This part carries a plant pot by its rim at the right side of a walking robot. The pot is 150 mm across under a rim of 165 to 175 mm, weighs up to 0.3 kg and is set in from above by hand; it must not slip out sideways while the robot pitches. The part is held against two 10 mm long spacers on an upright bar by M3 pan-head bolts, 18 mm apart one above the other, the upper one 14 mm above the part's middle height, and the rim has to clear that bar; one is made a year, for use indoors.

A band under the rim carries the pot with no moving parts. I cut a strip of 2 mm 5052 by laser, 40 mm high, and roll both arms to an inside radius of 76 mm. With the flat, that leaves 152 mm outward from the back and 166 mm along it for the 150 mm pot; a 165 mm rim still rests on the back and both arms.

A 14 mm flat at the back seats on the spacers and has two 3.4 mm holes. The bolt heads stand 2.4 mm inside, so a straight pot rests about 1 mm toward the front, where the band is open.

The rear arm runs through 180° and the front one through 88°. The gap between their tips is about 120 mm, so the pot goes in from above and cannot slide out.

A centred 175 mm rim reaches 9.5 mm past the back of the band, just within the 10 mm of the spacers. The tips are rounded to 4 mm for the students' hands. Under 3 N the band is barely stressed; its height keeps it in shape when handled.

The model, in FreeCAD:

```python
"""Right hoop: x is up from its middle height, y to the front, and z outward from the band's back."""

import math

import FreeCAD as App
import Part
from FreeCAD import Vector

HOLE_M3 = 3.4
CORNER = 2
HOOP_R = 76
HOOP_T = 2
HOOP_H = 40
HOOP_FLAT = 14
HOOP_SCREWS = (14, -4)
HOOP_FRONT, HOOP_REAR = 88, 180  # degrees of arc
side = 1

arcs = (HOOP_FRONT, HOOP_REAR)[::side]


def arc_point(y, radius, angle):
    """Point on the arc centred at y, at an angle in degrees from its lowest point, positive to the front."""
    a = math.radians(angle)
    return Vector(-HOOP_H / 2, y + radius * math.sin(a), HOOP_R + HOOP_T - radius * math.cos(a))


def bend(y, radius, sweep):
    """Start, middle and end of an arc that leaves the flat."""
    return [arc_point(y, radius, angle) for angle in (0, sweep / 2, sweep)]


front_outer = bend(HOOP_FLAT / 2, HOOP_R + HOOP_T, arcs[0])
front_inner = bend(HOOP_FLAT / 2, HOOP_R, arcs[0])
rear_outer = bend(-HOOP_FLAT / 2, HOOP_R + HOOP_T, -arcs[1])
rear_inner = bend(-HOOP_FLAT / 2, HOOP_R, -arcs[1])

profile = Part.Wire([
    Part.LineSegment(rear_outer[0], front_outer[0]).toShape(),
    Part.Arc(*front_outer).toShape(),
    Part.LineSegment(front_outer[2], front_inner[2]).toShape(),
    Part.Arc(*reversed(front_inner)).toShape(),
    Part.LineSegment(front_inner[0], rear_inner[0]).toShape(),
    Part.Arc(*rear_inner).toShape(),
    Part.LineSegment(rear_inner[2], rear_outer[2]).toShape(),
    Part.Arc(*reversed(rear_outer)).toShape(),
])
band = Part.Face(profile).extrude(Vector(HOOP_H, 0, 0))

# Only the short edges of the two tips run across the band's thickness
band = band.makeFillet(2 * CORNER, [edge for edge in band.Edges if edge.Length < 2 * HOOP_T])

for x in HOOP_SCREWS:
    band = band.cut(Part.makeCylinder(HOLE_M3 / 2, 3 * HOOP_T, Vector(x, 0, -HOOP_T)))

result = band
Part.show(result)
```
